This post holds a rear corner of a balance's glass chamber and stops the side door when it opens. The right one is described here; the left mirrors it. Datum: centreline x 0, housing's middle y 0 (rearward positive), bench z 0.

Deck below at z 90, frame above at z 306, both plastic. Each has an M4 screw at (75.5, 117.5), entering by up to 8.7 mm, and a 2.5 mm pin at (76.5, 123.5), entering by 3 mm.

The rear pane is 3 mm thick, centred on y 123, with its edge at x 71.5. The door slides past outside, its inner face at x 81.5. On that face sits a disc 18 mm across and 3 mm thick, at z 159. Its centre starts at y -22 and must travel at least 104 mm before it is stopped, with up to 10 N.

Room: x 68.6 to 81.5, y 111.6 to 136. Quantity: 6,000 a year.

Pane, pins and screws ask for one constant section, so the post is extruded in 6063-T6 and sawn to 216 mm. Its ends are alike, and turning it over makes the left post from the right one.

The outer face is at x 80.5. This leaves the sliding door 1 mm, yet stands 2 mm into the path of the disc, which reaches in to x 78.5. The front face at y 112 therefore stops the door after 112 - 9 + 22 = 125 mm, without a separate buffer. At 10 N the post bends with at most 10 x 69 x 147 / 216 = 470 N mm, which is little for a section 15 mm deep.

A groove 3.6 mm wide takes in 2.5 mm of the pane's edge. The screw port is extruded at 3.3 mm and tapped M4 for 12 mm at each end. Beside it runs a 2.6 mm hole for the pins, which keep the post from turning.

The model, in build123d:

```python
"""Rear post, the right one. x and y are the housing's; z 0 is at the post's mid-length, 198 above the bench."""

from math import radians, tan
from build123d import *

DRAFT = 1
DECK_Z = 90
GLASS = 3
GLASS_PLAY = 0.3
GROOVE = GLASS + 2 * GLASS_PLAY
PANES = {"front": (-50.5, 149), "rear": (123, 143)}  # y, width
REAR_POST, REAR_PORT, REAR_PIN = (69, 80.5, 112, 127), (75.5, 117.5), (76.5, 123.5)
POST_PIN_D = 2.6
PORT_DEPTH = 12
POST_TOP = 306


def peg(at, d, z0, z1, angle=DRAFT):
    """A round boss or core pin that narrows from z0 to z1; a negative angle widens it."""
    h, plane = abs(z1 - z0), Plane((*at, z0), z_dir=(0, 0, z1 - z0))
    return Solid.make_cone(d / 2, d / 2 - h * tan(radians(angle)), h, plane) if angle else Solid.make_cylinder(d / 2, h, plane)


def pane_groove(x, name):
    return Pos(x, PANES[name][0]) * RectangleRounded(7.6, GROOVE, 0.4)


sizes = REAR_POST
port = REAR_PORT
pin = REAR_PIN
radii = (3, 1, 1, 0.8)
grooves = [pane_groove(REAR_POST[0], "rear")]

x0, x1, y0, y1 = sizes
length = POST_TOP - DECK_Z
with BuildPart() as piece:
    with BuildSketch() as profile:
        corners = [(x0, y0), (x1, y0), (x1, y1), (x0, y1)]
        Polygon(*corners, align=None)
        for corner, radius in zip(corners, radii):
            fillet(profile.vertices().sort_by_distance((*corner, 0))[0], radius)
        add(grooves, mode=Mode.SUBTRACT)
        for at, d in ((port, 3.3), (pin, POST_PIN_D)):
            with Locations(at):
                Circle(d / 2, mode=Mode.SUBTRACT)
    extrude(amount=length / 2, both=True)
    add([peg(port, 4, s * length / 2, s * (length / 2 - PORT_DEPTH), 0) for s in (-1, 1)], mode=Mode.SUBTRACT)

result = piece.part
```
